Rain must not enter the charging port of a hand-held boat remote, and the angler opens it with a fingernail. The port is a hole 16 mm wide and 6.6 mm high with 3 mm corners, through a 3.4 mm plastic wall. From its centre, the wall's flat face extends 13 mm to each side, 6.9 mm up to a seam and 6.9 mm down to a rounded edge. The face leans outwards by 2 degrees towards the seam, while the hole runs parallel to the seam. The connector sits behind the wall. Boats come with one remote each: 4,000 a year.

The part has to squeeze into a rigid hole and come out by hand many times, in frost as well. Silicone rubber does both, and is moulded in one piece without inserts.

The plug is 16.2 x 6.8 mm, 0.1 mm larger than the hole on each side. That alone can't be relied on to seal or to hold: it gives 0.2 mm of squeeze across, while moulded silicone of this size varies by about ±0.2 mm and the hole by about ±0.1 mm, so some caps would sit loose and let rain in. The plug therefore has a rounded bead all round at half its depth, 1 mm wide and 16.6 x 7.2 mm over the bead. That gives 0.6 mm of squeeze across, and still 0.3 mm at worst. It goes in 2.8 mm, which stops 0.6 mm short of the wall's inner face and away from the connector. The plug is square to the head, so the lean of the face shifts its end by 0.1 mm in the hole, and the rubber gives that much.

The head is 24 x 9 mm and 1.4 mm thick. It overlaps the hole by 4 mm at the ends, where a fingernail lifts it, and by 1.2 mm above and below. It stays on the flat face, clear of seam and rounded edge. No tether is included, so the cap can be lost.

The part in FreeCAD (millimetres):

```python
"""Remote cap. Its plug goes to +y into the remote's USB opening."""

import math
import FreeCAD as App
import Part
from FreeCAD import Vector


def oblong(x0, x1, z0, z1, r):
    sag = r * (1 - math.sqrt(0.5))
    return Part.Face(Part.Wire([
        Part.LineSegment(Vector(x0 + r, 0, z0), Vector(x1 - r, 0, z0)).toShape(),
        Part.Arc(Vector(x1 - r, 0, z0), Vector(x1 - sag, 0, z0 + sag), Vector(x1, 0, z0 + r)).toShape(),
        Part.LineSegment(Vector(x1, 0, z0 + r), Vector(x1, 0, z1 - r)).toShape(),
        Part.Arc(Vector(x1, 0, z1 - r), Vector(x1 - sag, 0, z1 - sag), Vector(x1 - r, 0, z1)).toShape(),
        Part.LineSegment(Vector(x1 - r, 0, z1), Vector(x0 + r, 0, z1)).toShape(),
        Part.Arc(Vector(x0 + r, 0, z1), Vector(x0 + sag, 0, z1 - sag), Vector(x0, 0, z1 - r)).toShape(),
        Part.LineSegment(Vector(x0, 0, z1 - r), Vector(x0, 0, z0 + r)).toShape(),
        Part.Arc(Vector(x0, 0, z0 + r), Vector(x0 + sag, 0, z0 + sag), Vector(x0 + r, 0, z0)).toShape(),
    ]))


def along(front, y0, y1):
    """A front view drawn out from y0 to y1."""
    return front.translated(Vector(0, y0, 0)).extrude(Vector(0, y1 - y0, 0))


def usb_opening(y0, y1, gap=0):
    """Room for the moulding of a USB-C plug, and a view of the charging lamp beside it."""
    return along(oblong(-8 - gap, 8 + gap, -3.3 - gap, 3.3 + gap, 3), y0, y1)


cap = along(oblong(-12, 12, -4.5, 4.5, 4), 0, -1.4).fuse(usb_opening(0, 2.8, 0.1))
bead = usb_opening(0.85, 1.95, 0.3)  # it seals and holds, whatever the spread of rubber and hole
bead = bead.makeFillet(0.4, [e for e in bead.Edges if abs(e.CenterOfMass.y - 1.4) > 0.5])
cap = cap.fuse(bead).removeSplitter()

result = cap
Part.show(result)
```
